- Covers the sides and back of a walking robot's foot, round the ankle.
- Datum: the floor under the ankle; y backward, z up, x across.
- Foot plate: top at z = 13. Its half width is 47 mm at y = -92 and narrows to 37 at y = 73, where the heel ends in a round.
- The toe cover begins at y = -88. An instep cover fills the middle from there to y = -35, with a half width of 33 narrowing to 28 mm.
- The ankle has a disc on each side, out to a half width of 35 mm between y = -23 and 23. The discs' lowest point is z = 56, or 49 when the ankle rolls by its full 15°.
- The shoe is turned out by 5° under the ankle, and y runs along the shoe. So the two rod ends over the heel lie unevenly: the outer one at y = 42, 30 mm from the middle, the inner one at y = 47, 22 mm from it. Their lowest point is z = 58.
- Cross ribs on the plate, at y = -62 and 34, can take M3 screws at z = 21.
- Kicks, scuffs and van floors; crews swap it on site.
- One design for both feet, 600 a year.

It takes kicks and scuffs, so I use A356 with a 2.5 mm wall. It is investment cast and polished, so a scuff can be polished out and there is no paint to chip.

Seen from above it is a horseshoe, open to the front. The opening follows the instep cover, keeps a half width of about 32 to 33 mm from y = -62 past the ankle and closes behind at y = 59. Its edge stays about 5 mm under the ankle's discs at full roll. The piece is symmetrical, so it fits either foot.

The sides lean in by 7° and turn into a bevel. Over the heel the top is about 50 mm high, under the rod ends at 58; in front of the ankle it rises to about 55.

Four countersunk M3 screws go in from the sides, at the two ribs. They sit low at z = 21 and stay reachable with a hex key. The rod ends bar the way up, so the cover must come off backward. That sets the opening's half width of 32 mm from y = -62 to -22: at 29 mm the edge in front of the ankle is about 59 high, and strikes the ankle's discs by over 1 mm and the outer rod end by up to 1 mm. At 32 mm it is at most 55.3 high and, with the ankle level, passes 0.7 mm under the discs at 56 and 2.7 mm under the rod ends at 58; this still has to be tried.

I ask the instep cover's designer to widen it by 3 mm a side at its back, to a half width of 31 mm. Without that, a gap of about 4 mm stays open there on each side.

The part in build123d (millimetres):

```python
"""Heel cover."""

import math
from bisect import bisect
from collections import namedtuple
from functools import cache
from itertools import accumulate
from build123d import *

HIP_Y = -10
LEAD_IN = 0.4
PITCH = {2: 0.4, 2.5: 0.45, 3: 0.5, 4: 0.7, 5: 0.8, 6: 1, 12: 1}  # M12: a fine thread
CLEAR = {2: 2.4, 2.5: 2.9, 3: 3.4, 4: 4.5, 5: 5.5, 6: 6.6}
X, Y, Z = Vector(1, 0, 0), Vector(0, 1, 0), Vector(0, 0, 1)
Bore = namedtuple("Bore", "kind at way d depth sink run", defaults=(0, None))


def facing(at, way, x=None):
    """The place at a point whose z points along way."""
    return Location(Plane(at, z_dir=way) if x is None else Plane(at, x_dir=x, z_dir=way))


def tap_depth(bore):
    """How deep the core hole of a blind thread is drilled."""
    return bore.depth + 2 * PITCH[bore.d]


def slot_edges(half, r):
    return [edge for s in (1, -1) for edge in (Edge.make_line((-s * half, -s * r), (s * half, -s * r)), Edge.make_three_point_arc((s * half, -s * r), (s * (half + r), 0), (s * half, s * r)))]


def cutter(bore):
    """What a drill, tap, reamer or mill takes away."""
    r = bore.d / 2
    if bore.run:
        return extrude(Plane(bore.at + bore.run / 2, x_dir=bore.run, z_dir=bore.way) * Face(Wire(slot_edges(bore.run.length / 2, r))), bore.depth, dir=bore.way)
    if bore.kind == "journal":
        return facing(bore.at, bore.way) * turned([(r - LEAD_IN, 0), (3 * r, 0), (3 * r, bore.depth), (r, bore.depth), (r, LEAD_IN)])
    if bore.kind == "back":
        return Solid.make_cone(r - 1, r + LEAD_IN + 1, LEAD_IN + 2, Plane(bore.at + bore.way * (bore.depth - LEAD_IN - 1), z_dir=bore.way))
    core = r - PITCH[bore.d] / 2 if bore.kind == "tap" else r
    deep = tap_depth(bore) if bore.kind == "tap" else bore.depth
    point = 0.6 * core if bore.kind in ("tap", "drill") or bore.kind == "ream" and bore.d <= 12 else 0
    mouth = [(bore.sink / 2, 0), (r, bore.sink / 2 - r)] if bore.sink else [(r, 0)]
    step = [(core, bore.depth), (core, deep)] if bore.kind == "tap" else []
    outline = [(0, 0), *mouth, (r, bore.depth), *step, (0, deep + point)]
    return facing(bore.at, bore.way) * Solid.revolve(Face(Wire.make_polygon([(x, 0, z) for x, z in outline])), 360, Axis.Z)


def machine(bores):
    """Cuts seats first, then holes, in the piece that is being built."""
    for kinds in (("face", "slot"), ("bore", "ream", "line", "journal"), ("drill", "tap", "back")):
        if tools := [cutter(b) for b in bores if b.kind in kinds]:
            add(tools, mode=Mode.SUBTRACT)


def sketch(points, plane=Plane.XY):
    """A closed outline. A third number at a corner is its radius, or if negative its chamfer."""
    with BuildSketch() as outline:
        with BuildLine():
            Polyline(*[p[:2] for p in points], close=True)
        make_face()
        for p in points:
            if len(p) > 2:
                corner = outline.vertices().sort_by_distance((p[0], p[1], 0))[0]
                fillet(corner, p[2]) if p[2] > 0 else chamfer(corner, -p[2])
    return plane * outline.sketch.face()


def slab(way, start, end, points, mode=Mode.ADD):
    """An outline extruded along x (points are y, z), y (points are x, z) or z."""
    plane = Plane.YZ if way is X else Plane.XZ if way is Y else Plane.XY
    extrude(Pos(way * start) * sketch(points, plane), end - start, dir=way, mode=mode)


def turned(profile, bores=()):
    """A profile of (radius, z) revolved about z, then drilled."""
    with BuildPart() as piece:
        revolve(sketch(profile, Plane.XZ), Axis.Z)
        machine(bores)
    return piece.part


def rod(at, way, d, length):
    return Solid.make_cylinder(d / 2, length, Plane(at, z_dir=way))


def section(x, y0, y1, z0, z1, n, mid, slope):
    """The outline across X at x: y0 to y1 wide at height mid, z0 to z1 high. n: 2 an ellipse, 3 full, 6 nearly square; (above, below) if they differ. Both halves lean in from mid by slope, the draft."""
    y, half, edges = (y0 + y1) / 2, (y1 - y0) / 2, []
    for high, power in zip((z1 - mid, z0 - mid), n if isinstance(n, tuple) else (n, n)):
        lean = min(slope * abs(high), 0.6 * half)
        turns = [k * math.pi / 400 for k in range(401)]
        rise = [abs(math.sin(t)) ** (2 / power) if 0 < k < 400 else 0 for k, t in enumerate(turns)]
        fine = [Vector(x, y + (half - lean * r) * math.copysign(abs(math.cos(t)) ** (2 / power), math.cos(t)), mid + high * r) for t, r in zip(turns, rise)]
        run = [0, *accumulate((b - a).length for a, b in zip(fine, fine[1:]))]
        spots = [(bisect(run, s := run[-1] * k / 12) - 1, s) for k in range(1, 12)]
        points = [fine[0], *(fine[i] + (fine[i + 1] - fine[i]) * ((s - run[i]) / (run[i + 1] - run[i])) for i, s in spots), fine[-1]]
        ways = [Vector(0, -lean, way * high).normalized() * (run[-1] / 12) for way in (1, -1)]
        edges.append(Edge.make_spline(points, ways, parameters=list(range(13)), scale=False))
    return Wire(edges)


def rounded(s, depth, how):
    """Rows that close the end s over depth: a "dome", or "flat" with an edge of that radius."""
    x, y0, y1, z0, z1, n, mid = s
    y, out = (y0 + y1) / 2, []
    for f in (0.12, 0.2, 0.3, 0.4, 0.5, 0.6, 0.7, 0.8, 0.87, 0.93, 0.97, 0.99, 1):
        fy = fz = f if how == "dome" else 1
        edge = abs(depth) * (1 - f) * (how == "flat")
        out.append((x + depth * (1 - math.sqrt(1 - f * f)), y + (y0 - y) * fy + edge, y + (y1 - y) * fy - edge, mid + (z0 - mid) * fz + edge, mid + (z1 - mid) * fz - edge, n, mid))
    return out


def even(rows, least):
    """Rows at even steps, on curves that pass through the given ones and never overshoot them: a loft through uneven sections bulges."""
    flat = [(*r[:5], *(r[5] if isinstance(r[5], tuple) else (r[5], r[5])), r[6]) for r in rows]
    steps = [math.hypot(b[0] - a[0], max(abs(v - u) for u, v in zip(a[1:5], b[1:5]))) for a, b in zip(flat, flat[1:])]
    rates = [[(v - u) / h for u, v in zip(a, b)] for a, b, h in zip(flat, flat[1:], steps)]
    slopes = [rates[0], *([2 * p * q / (p + q) if p * q > 0 else 0 for p, q in zip(a, b)] for a, b in zip(rates, rates[1:])), rates[-1]]
    out, count = [], max(min(round(sum(steps) / 18), 26), least)
    for i in range(count):
        s, k = i * sum(steps) / (count - 1), 0
        while k < len(steps) - 1 and s > steps[k]:
            s, k = s - steps[k], k + 1
        t, h = s / steps[k], steps[k]
        r = [(1 + 2 * t) * (1 - t) ** 2 * a + t * (1 - t) ** 2 * h * p + t * t * (3 - 2 * t) * b + t * t * (t - 1) * h * q for a, b, p, q in zip(flat[k], flat[k + 1], slopes[k], slopes[k + 1])]
        out.append((*r[:5], (r[5], r[6]), r[7]))
    return out


UPRIGHT = Plane((0, 0, 0), x_dir=Z, z_dir=Y)  # rows along z; the halves part toward the front and the back
LYING = Plane((0, 0, 0), x_dir=Y, z_dir=Z)  # rows along y; the die draws upward
TOP = 1
Skin = namedtuple("Skin", "rows mid draft start end plan", defaults=(0, None, None, None))
BEVEL = math.radians(48)


def plane_of(skin):
    return LYING if skin.plan else UPRIGHT


@cache
def laid(skin, depth):
    """The rows that lie so deep under a skin, with their rounded ends."""
    rows = [(*r, skin.mid) for r in skin.rows]
    near = [(rows[max(k - 1, 0)], rows[min(k + 1, len(rows) - 1)]) for k in range(len(rows))]
    rows = [(r[0], *(r[i] + depth * math.hypot(1, (b[i] - a[i]) / (b[0] - a[0])) * (1 if i % 2 else -1) for i in range(1, 5)), *r[5:]) for r, (a, b) in zip(rows, near)]
    for way, how in ((1, skin.start), (-1, skin.end)):
        first, rest = (rows[0], rows[1:]) if way > 0 else (rows[-1], rows[-2::-1])
        if how:
            rows = (rounded((first[0] + way * depth, *first[1:]), way * (how[0] - depth), how[1]) + rest)[::way]
    return even(rows, 10)


def faceted_hull(skin, depth):
    rows, floor, sections, plan = skin.rows, skin.mid - 3, [], Face(sketch(skin.plan).outer_wire().offset_2d(-depth) if depth else sketch(skin.plan).outer_wire())
    for k, (y, _, half, _, top) in enumerate(rows):
        slope = max(abs(b[4] - a[4]) / (b[0] - a[0]) for a, b in zip(rows[max(k - 1, 0):k + 1], rows[max(k, 1):k + 2]))
        half, top = half - depth * math.tan(BEVEL / 2), top - depth * math.hypot(1, slope)
        sections.append(sketch(both((half, top), (half + (top - floor) / math.tan(BEVEL), floor)), Plane.XZ.offset(-y)))
    with BuildPart() as body:
        extrude(Pos(0, 0, skin.mid) * plan, 80, dir=Z, taper=skin.draft)
        loft(sections, ruled=True, mode=Mode.INTERSECT)
    return body.solid()


@cache
def hull(skin, depth=0):
    """The solid whose surface lies so deep under a skin."""
    if skin.plan:
        return faceted_hull(skin, depth)
    rows = laid(skin, depth)
    near = [(rows[max(k - 1, 0)], rows[min(k + 1, len(rows) - 1)]) for k in range(len(rows))]
    steep = [min(math.hypot(1, max(abs(b[1] - a[1]), abs(b[2] - a[2])) / (b[0] - a[0])), 4) for a, b in near]
    return Solid.make_loft([plane_of(skin) * section(*r, math.tan(math.radians(skin.draft)) * s) for r, s in zip(rows, steep)])


def height(skin, depth, side, across, along):
    """How far that surface stands off the widest line; 0 beyond the outline."""
    if skin.plan:
        return max((p.Z - skin.mid for p, _ in hull(skin, depth).find_intersection_points(Axis((across, along, 0), Z))), default=0)
    rows = laid(skin, depth)
    k = bisect([r[0] for r in rows], along)
    if not 0 < k < len(rows):
        return 0
    a, b = rows[k - 1], rows[k]
    low, high, front, back = (u + (v - u) * (along - a[0]) / (b[0] - a[0]) for u, v in zip(a[1:5], b[1:5]))
    n, out = a[5][side < 0], min(abs(2 * across - low - high) / (high - low), 1)
    return abs((back if side > 0 else front) - skin.mid) * (1 - out**n) ** (1 / n)


def on_skin(skin, depth, start, way):
    """Where a line from inside meets that surface, and the outward normal there."""
    point, normal = max(hull(skin, depth).find_intersection_points(Axis(start, way)), key=lambda hit: hit[0].dot(way))
    return point, normal if normal.dot(way) > 0 else -normal


SEAM = 0.9  # between two covers
DRAFT = 0.9  # of a moulded cover's edges and wells
FAN = 25  # a cast cover's edges point at a line so far behind its parting, so that they stay blunt
BOND = 0.2  # glue line under a trim plate
WELL, WELL_FLOOR, WELL_WALL = 6.6, 2, 1.7
GROOVE, LEDGE = 0.6, 1.6  # depth of a seam that is only shown; on a steep flank, along the pull
INSERT = (4, 5.7)  # hole and length of a brass insert M3, which is pressed in hot
Cover = namedtuple("Cover", "skin side outline outer inner cast pads windows hollows lands wells screws seams bosses sleeves panels ports reliefs ledges notches parting", defaults=((),) * 14 + (SEAM / 2,))


def both(*half):
    """A symmetric outline from the corners of one half."""
    return (*half, *((-p[0], *p[1:]) for p in half[::-1]))


def stencil(c, outline, inset=SEAM / 2, sense=1):
    """The room over an outline, from the cover's parting outward. Its sides lean as the dies need; sense -1 is a window."""
    flat = [Vector(p[1], p[0]) for p in outline]
    count, turn = len(flat), math.copysign(1, sum(a.cross(b).Z for a, b in zip(flat, flat[1:] + flat[:1])))
    legs = [flat[(k + 1) % count] - flat[k] for k in range(count)]
    inward = [Z.cross(leg).normalized() * turn * sense for leg in legs]
    reach = max(abs(r[3 + (c.side > 0)] - c.skin.mid) for r in c.skin.rows) + 8
    wires = []
    for level in (c.parting - (sense < 0), reach):
        corners = []
        for k, p in enumerate(flat):
            high = height(c.skin, c.outer, c.side, p.Y, p.X)
            mitre = (inward[k - 1] + inward[k]) / (1 + inward[k - 1].dot(inward[k]))
            p += mitre * (inset + (0 if c.cast else math.tan(math.radians(DRAFT)) * (level - high)))
            if c.cast and high and min(inward[k - 1].Y * p.Y, inward[k].Y * p.Y) >= 0 < (inward[k - 1] + inward[k]).Y * p.Y:
                p += Y * p.Y * (level - high) / (high + FAN)
            corners.append(plane_of(c.skin).from_local_coords(p + Z * (c.skin.mid + c.side * level)))
        cuts = [[min(p[2] / legs[j].length, 0.5) if len(p) > 2 else 0 for j in (k - 1, k)] for k, p in enumerate(outline)]
        ends = [[corners[k] + (corners[j % count] - corners[k]) * cut for j, cut in zip((k - 1, k + 1), cuts[k])] for k in range(count)]
        edges = []
        for k in range(count):
            if cuts[k][0]:
                edges.append(Edge.make_bezier(ends[k][0], corners[k], ends[k][1]))
            if cuts[k][1] + cuts[(k + 1) % count][0] < 0.999:
                edges.append(Edge.make_line(ends[k][1], ends[(k + 1) % count][0]))
        wires.append(edges)
    sides = [Face.make_surface_from_curves(a, b) for a, b in zip(*wires)]
    return Solid(Shell([*sides, *(Face(Wire(edges)) for edges in wires)])).fix()


def pull_of(c):
    return plane_of(c.skin).z_dir * c.side


def well_foot(c, well):
    across, along, foot = well
    return plane_of(c.skin).from_local_coords((along, across, foot))


def taper(at, way, d, length=110):
    return Solid.make_cone(d / 2, d / 2 + length * math.tan(math.radians(DRAFT)), length, Plane(at, z_dir=way))


def ribbon(path):
    """The face of a seam along a line."""
    if len(path.edges()) == 1:
        return Plane(path @ 0.5, x_dir=path % 0, z_dir=Z) * Face(Wire(slot_edges(path.length / 2, SEAM / 2)))
    return Face(path.offset_2d(SEAM / 2))


def grooves(c):
    """What the seams take out of a cover's face."""
    with BuildPart() as cuts:
        with BuildSketch(plane_of(c.skin).offset(c.skin.mid + c.side * (c.parting - 0.2))):
            for radius, line in c.seams:
                points = [(along, across) for across, along in line]
                with BuildLine(mode=Mode.PRIVATE) as path:
                    FilletPolyline(points, radius=radius) if radius else Polyline(points)
                add(ribbon(Wire(path.edges())))
        extrude(amount=c.side * 120)
        add(hull(c.skin, c.outer + GROOVE), mode=Mode.SUBTRACT)
    return cuts.part


def ledge(c, line):
    """What such a seam takes out: a square step that is open to the side."""
    wires = []
    for across, along in line:
        start, out = plane_of(c.skin).from_local_coords((along, across, c.skin.mid)), plane_of(c.skin).y_dir * math.copysign(4, across)
        foot = on_skin(c.skin, c.outer, start, pull_of(c))[0] - pull_of(c) * LEDGE
        wires.append(Wire.make_polygon([foot, foot + out, foot + out + pull_of(c) * 6, foot + out / 20 + pull_of(c) * 6]))
    return Solid.make_loft(wires)


def reliefs(c):
    return [extrude(plane_of(c.skin).offset(c.skin.mid) * sketch([(along, across, *r) for across, along, *r in outline]), high, dir=pull_of(c)) for high, outline in c.reliefs]


def outer_form(c):
    """A cover as if it were solid: skin, raised panels and lands, trimmed to its outline, with windows, seams and screw wells."""
    pull = pull_of(c)
    with BuildPart() as form:
        add(hull(c.skin, c.outer))
        for high, outline in (*c.pads, *c.panels):
            add(hull(c.skin, c.outer - high) & stencil(c._replace(parting=c.parting - 2), outline, 0))
        for land in c.lands:
            add(rod(*land))
        add(stencil(c, c.outline), mode=Mode.INTERSECT)
        for outline in c.windows:
            add(stencil(c, outline, 0, -1), mode=Mode.SUBTRACT)
        for outline in c.notches:
            slab(X, -150, 150, outline, Mode.SUBTRACT)
        for relief in reliefs(c):
            add(relief, mode=Mode.SUBTRACT)
        if c.seams:
            add(grooves(c), mode=Mode.SUBTRACT)
        for line in c.ledges:
            add(ledge(c, line), mode=Mode.SUBTRACT)
        for foot in (well_foot(c, w) for w in c.sleeves):
            add(taper(foot - pull * 0.5, pull, WELL + 2 * WELL_WALL + BOND), mode=Mode.SUBTRACT)
        for foot in (well_foot(c, w) for w in c.wells):
            add([taper(foot + pull * WELL_FLOOR, pull, WELL), rod(foot - pull * 0.5, pull, CLEAR[3], WELL_FLOOR + 1)], mode=Mode.SUBTRACT)
    return form.part


def inner_room(c):
    """The room under a cover, with the openings at its parting, less the bosses of its wells."""
    with BuildPart() as room:
        add(hull(c.skin, c.inner))
        for high, outline in c.panels:
            add(hull(c.skin, c.inner - high) & stencil(c._replace(cast=False, parting=c.parting - 2), outline, 1.5))
        for hollow in c.hollows:
            add(rod(*hollow))
        for well in c.wells:
            add(taper(well_foot(c, well), pull_of(c), WELL + 2 * WELL_WALL), mode=Mode.SUBTRACT)
        for sleeve in c.sleeves:
            add(taper(well_foot(c, sleeve), pull_of(c), WELL + 5 * WELL_WALL), mode=Mode.SUBTRACT)
        for across, along, foot in c.bosses:
            at, cored = well_foot(c, (across, along, foot)), height(c.skin, c.inner, c.side, across, along) - abs(foot - c.skin.mid) - 4
            add(taper(at, pull_of(c), INSERT[0] + 2 * WELL_WALL), mode=Mode.SUBTRACT)
            add(facing(at, pull_of(c)) * turned([(0, -1), (INSERT[0] / 2, -1), (INSERT[0] / 2, INSERT[1]), (INSERT[0] / 2 - 0.2, INSERT[1]), (INSERT[0] / 2 - 0.6, cored), (0, cored)]))
    return room.part


def screw_seat(skin, depth, screw):
    """The top of a countersunk M3 screw in a cover's outer face, and the way it points out."""
    point, normal = on_skin(skin, depth, Vector(screw[0]), Vector(screw[1]))
    return point, normal


def cover_bores(c):
    """Holes of the countersunk screws; a shell under a trim plate has plain ones."""
    top = min(c.outer, TRIM if c.skin in (UPPER_ARM_SKIN, TORSO_SKIN, PELVIS_SKIN) else 0)
    ports = [(*screw_seat(c.skin, depth, line), d) for *line, depth, d in c.ports]
    return [*(Bore("drill", p + n * 0.1, -n, CLEAR[3], c.inner - top + 1.5, 7 * (c.outer == top)) for p, n in (screw_seat(c.skin, top, s) for s in c.screws)),
            *(Bore("drill", p + n * 0.1, -n, d, 2 * c.inner + 1) for p, n, d in ports)]


@cache
def cover(c):
    with BuildPart() as piece:
        add(outer_form(c))
        add(inner_room(c), mode=Mode.SUBTRACT)
        machine(cover_bores(c))
    return piece.part


WALL = 2.5  # of cast and moulded covers
TRIM = -2.4  # outer face of a trim plate that is bonded on a cover


def even_rows(*rows):
    """Rows of a skin that is symmetric from left to right: (place, half width, front, back, fullness)."""
    return tuple((z, -half, half, front, back, n) for z, half, front, back, n in rows)


TORSO_SKIN = Skin(even_rows((-4, 58, -56, 50, 2.6), (40, 72, -64, 64, 2.6), (91, 103, -76, 92, (3.5, 2.4)), (125, 111, -86, 101, (3.5, 2.3)), (165, 118, -95, 106, (3.5, 2.3)),
                            (208, 128, -101, 108, (3.5, 2.4)), (248, 125, -99, 106, (3.5, 2.5)), (288, 119, -90, 98, (3.2, 2.7)), (313, 118, -78, 84, (3, 2.8)),
                            (329, 112, -67, 71, 2.8), (343, 84, -57, 59, 2.6), (364, 48, -45, 48, 2.4)), 0, 1.5)
PELVIS_SKIN = Skin(even_rows((-34, 48, -54, 44, 2.8), (10, 84, -65, 64, 3), (38, 121, -72, 82, (4.5, 4)), (58, 125, -75, 86, (5, 4.6)), (82, 123, -73, 85, (4.6, 4.2)), (104, 113, -68, 80, (3.6, 3.3)),
                             (122, 99, -62, 74, 3)), HIP_Y, 1.5, start=(14, "flat"))
FOOT_PLATE = 13
FOOT_PLAN = both((47, -161, 38), (47, -92, 150), (37, 73, 30))
FOOT_SKIN = Skin(tuple((y, -half, half, 0, top) for y, half, top in ((-168, 33, 20), (-146, 30, 35), (-88, 27, 48), (-42, 16, 74), (-30, 15, 74), (-6, 25, 53), (56, 22, 51), (80, 16, 38))), FOOT_PLATE, 7, plan=FOOT_PLAN)
FOOT_RIBS = (-108, -62, 34)
FOOT_SCREW = FOOT_PLATE + 8
TOE_SEAM, INSTEP_EDGE = -88, ((34, -88), (32, -62), (32, -35))  # no narrower, so that the cover slides off backward under the ankle's discs and the rod ends


def foot_screws(ribs):
    return tuple(((0, y, FOOT_SCREW), (s, 0, 0)) for y in ribs for s in (1, -1))


HEEL = Cover(FOOT_SKIN, TOP, (*both(*INSTEP_EDGE, (32, -22, 6), (33, 22, 6), (24, 59, 14)), *both((-60, TOE_SEAM), (-60, 85))), 0, WALL, True, screws=foot_screws(FOOT_RIBS[1:]))
UPPER_ARM_SKIN = Skin(even_rows((-184, 29, -30, 30, 2.8), (-148, 32, -34.5, 34.5, 2.6), (-115, 35, -38, 38, 2.5), (-88, 36, -39, 39, 2.5), (-62, 35.5, -37, 37, 2.5)), 0, 1.5)

result = cover(HEEL)
```
